Four heater wires run down a channel in the back wall of a hinged polycarbonate lid. This part shuts the channel from inside the lid.

Positions are from the hinge axis: y rearward, z up, x from the middle.

- Wall's inner face, as (y, z): (1.1, 0), (0, 12.2), (−10.1, 22.2), (−11.4, 28). The bends have radii of 8.3 and 11.7 mm. Below the axis it is vertical.
- Channel: 16.6 mm wide at the foot, narrowing upward by 0.6° a side.
- Wires: 1.5 mm thick, at x ±5.2 and ±7. They enter above z 28 and must leave forward below z 5.
- A plate at 105 °C moves in front of y −13.7, from z 27 up. The hinge pins, 2.5 mm thick and on the axis, reach in to x ±14.6, and to ±10 while they are fitted. Other lid parts start at x ±16.
- Flame-retardant; 4,000 a year.

The cover has to follow an S-shaped wall and stay on it without screws, for which there is no depth. It is moulded in the lid's own material, flame-retardant polycarbonate, so that it bonds well and expands with it.

It is an even 1.2 mm thick, which leaves about 1 mm to the hot plate's edge. At the foot it is drawn from a width of 21 mm and narrows upward at the channel's own 0.6°. So it overlaps the wall by 2.2 mm on each side, all the way up, and that strip takes the adhesive.

It ends at z 28, where the wires come in over its top edge. Below z 5 it shrinks to a tongue 8 mm wide. This leaves 4.3 mm of open channel on each side, enough for two 1.5 mm wires to turn out towards the hinge, while the tongue still keeps the pairs apart.

The part in OpenSCAD (millimetres):

```openscad
// Lead cover. Shuts the channel in the lid's back wall; the leads leave beside its tongue.
// Drawn where it sits in the whole product: the hinge axis is at y = 71.7, z = 61.

$fn = 96;

LID_SKIRT = [52, -17.2, 67.2, 240, 4, 8];
LID_TOP = [39.4, 5.8, 60.2, 220, 4, 6];
LID_WALL = 1.7;
SEAM_Z = 5;
GUTTER_Z = 61;
HOOD = [[45.4, SEAM_Z], [43.5, 45.3], [32.4, 56.2]];  // foot, knee, shoulder
SILL_Z = HOOD[2][1];
BLOCK_Y = 31.5;
KNEE_Z = 64.5;
LID_Z = 98;
HINGE_Z = GUTTER_Z;
BULGE_HALF = 28;
BULGE_Y = 74.5;
BULGE_Z = [59.2, 74, 84];
BULGE_R = 10;
BULGE_LEAN = 5;
SPINE_HALF = 10;
COVER_T = 1.2;
COVER_Z = [66, 89];
TONGUE_W = 8;

function lid_at(k, z) = LID_SKIRT[k] + (LID_TOP[k] - LID_SKIRT[k]) * (z - KNEE_Z) / (LID_Z - KNEE_Z);

// Points of an arc of radius r that rounds the corner p between a and b.
function rounded(a, p, b, r, steps = 24) =
    let (
        u = (a - p) / norm(a - p),
        v = (b - p) / norm(b - p),
        half = acos(u * v) / 2,
        centre = p + (u + v) / norm(u + v) * r / sin(half),
        start = p + u * r / tan(half) - centre,
        from = atan2(start[1], start[0]),
        sweep = (cross(u, v) < 0 ? 1 : -1) * (180 - 2 * half)
    )
    [for (i = [0 : steps]) centre + r * [cos(from + sweep * i / steps), sin(from + sweep * i / steps)]];

// The S-curve of the lid's back, moved out by so much; x is the part's y, y its z.
module lid_back(out) {
    hinge = [BULGE_Y, HINGE_Z];
    knee = [BULGE_Y - (BULGE_Z[1] - HINGE_Z) * tan(BULGE_LEAN), BULGE_Z[1]];
    top = [lid_at(2, BULGE_Z[2]), BULGE_Z[2]];
    end = [lid_at(2, LID_Z + 5), LID_Z + 5];
    offset(delta = out)
        polygon(concat(
            [[BLOCK_Y, SILL_Z - 5], [BULGE_Y, SILL_Z - 5], hinge],
            rounded(hinge, knee, top, BULGE_R),
            rounded(knee, top, end, BULGE_R),
            [end, [BLOCK_Y, LID_Z + 5]]
        ));
}

// A block across the lid's back, drafted on all four sides.
module drafted_block(half, low, high, taper) {
    depth = 40;
    draft = (high - low) * tan(taper);
    translate([0, BULGE_Y, low])
        linear_extrude(height = high - low, scale = [1 - draft / half, 1 - 2 * draft / depth])
            square([2 * half, depth], center = true);
}

module cover() {
    difference() {
        intersection() {
            rotate([90, 0, 90])
                linear_extrude(height = 2 * BULGE_HALF, center = true)
                    difference() {
                        lid_back(-LID_WALL);
                        lid_back(-LID_WALL - COVER_T);
                    }
            drafted_block(SPINE_HALF + 0.5, BULGE_Z[0], COVER_Z[1], 0.6);
        }
        // room for the leads on both sides of the tongue
        for (s = [-1, 1])
            translate([s * (TONGUE_W / 2 + 5), BULGE_Y, COVER_Z[0] - 5])
                cube(10, center = true);
    }
}

cover();
```
